A gate valve closes a 480 mm passage carrying gas at 30 bar, and this is the wall round its gate, needed once a year. Take the passage axis as datum. The gate is 600 mm square and 80 mm thick, with 40 mm corner radii, and slides 560 mm to one side. A top plate is welded on above. A removable cover below brings 26 M24 × 140 bolts on a rectangle 750 × 1,310 mm, starting 375 mm behind the axis; cover and spacer take 81.5 mm of their length. Both plates are 900 mm wide and run from 450 mm behind the axis to 1,010 mm in front. There a screw jack is bolted on, with a 50 mm spindle and two M16 bolts 70 mm to each side. A 60 × 4 mm O-ring in its flange seals against the wall's end face. The cover's rubber gasket lies inside the bolts.

The wall must hold 30 bar and give the gasket a flat face. I flame-cut it in one piece from thick S355, so no corner weld crosses the sealing face. The window is 604 × 1,160 mm: the gate and its stroke, with 4 mm to spare across the width and none lengthwise, where the window's ends stop the gate. Its 30 mm corners clear the gate's 40 mm ones.

About 148 mm of wall remains all round, room for the gasket and a bolt row behind it. Gas pushes the cover off with about 2.3 MN, or 90 kN per bolt, some 250 MPa in an M24. The threads are 70 mm deep and blind, so gas cannot leak along them.

Welding the top plate pulls the frame out of flat, so the lower face is ground afterwards by 0.5 mm, leaving 99.5 mm of height. A 51 mm hole passes the jack's spindle, with an M16 thread on each side. The jack's O-ring cannot seal 30 bar on a flame-cut edge, so that end is cut 3 mm long and milled flat after welding, to 1,010 mm from the axis and Ra 1.6.

CAD program (CadQuery, mm):

```python
"""Valve frame."""

import cadquery as cq

COVER_THREAD = 70  # for the M24 x 140 bolts of all covers
FACING = 0.5  # ground off a gasket's faces after welding
PITCH = {3: 0.5, 4: 0.7, 5: 0.8, 6: 1, 8: 1.25, 10: 1.5, 12: 1.75, 16: 2, 20: 2.5, 24: 3, 30: 3.5}  # ISO 261, coarse
GATE = 600
GATE_STROKE = 560
VALVE_RIM = 150
VALVE_GAP = 100 - FACING
Y = cq.Vector(0, 1, 0)
Z = cq.Vector(0, 0, 1)
BOTH = (-1, 1)


def plate(t, w, h, y, r):
    """A flat piece about z = 0, with rounded corners."""
    return cq.Workplane("XY", origin=(0, y, 0)).box(w, h, t).edges("|Z").fillet(r)


def tapped(m, at, way, depth):
    """A blind tapped hole: the thread at its major diameter, three pitches of core hole, and the drill's point."""
    core, deep = m - PITCH[m], depth + 3 * PITCH[m]
    x_dir = cq.Vector(1, 0, 0)
    return (
        cq.Workplane(cq.Plane(origin=at, xDir=x_dir, normal=x_dir.cross(way)))
        .polyline([(0, 0), (m / 2, 0), (m / 2, depth), (core / 2, depth), (core / 2, deep), (0, deep + 0.3 * core)])
        .close()
        .revolve(360, (0, 0, 0), (0, 1, 0))
    )


VALVE_END = GATE / 2 + GATE_STROKE + VALVE_RIM
VALVE_ROW = (GATE + VALVE_RIM) / 2
VALVE_BOLTS = [(sx * VALVE_ROW, -VALVE_ROW + k * (2 * VALVE_ROW + GATE_STROKE) / 8) for sx in BOTH for k in range(9)] + [
    (k * VALVE_ROW / 5, y) for k in (-3, -1, 1, 3) for y in (-VALVE_ROW, VALVE_ROW + GATE_STROKE)]
VALVE_JACK_BOLT = 70


def make_valve_frame():
    outline = plate(VALVE_GAP, GATE + 2 * VALVE_RIM, GATE + GATE_STROKE + 2 * VALVE_RIM, y=GATE_STROKE / 2, r=80)
    room = plate(VALVE_GAP, GATE + 4, GATE + GATE_STROKE, y=GATE_STROKE / 2, r=30)
    rod_hole = cq.Workplane("XZ", origin=(0, VALVE_END, 0)).circle(51 / 2).extrude(VALVE_RIM)
    frame = outline.cut(room).cut(rod_hole)
    for sx in BOTH:
        frame = frame.cut(tapped(16, (sx * VALVE_JACK_BOLT, VALVE_END, 0), -Y, 35))
    for x, y in VALVE_BOLTS:
        frame = frame.cut(tapped(24, (x, y, -VALVE_GAP / 2), Z, COVER_THREAD))
    return frame


result = make_valve_frame()
```
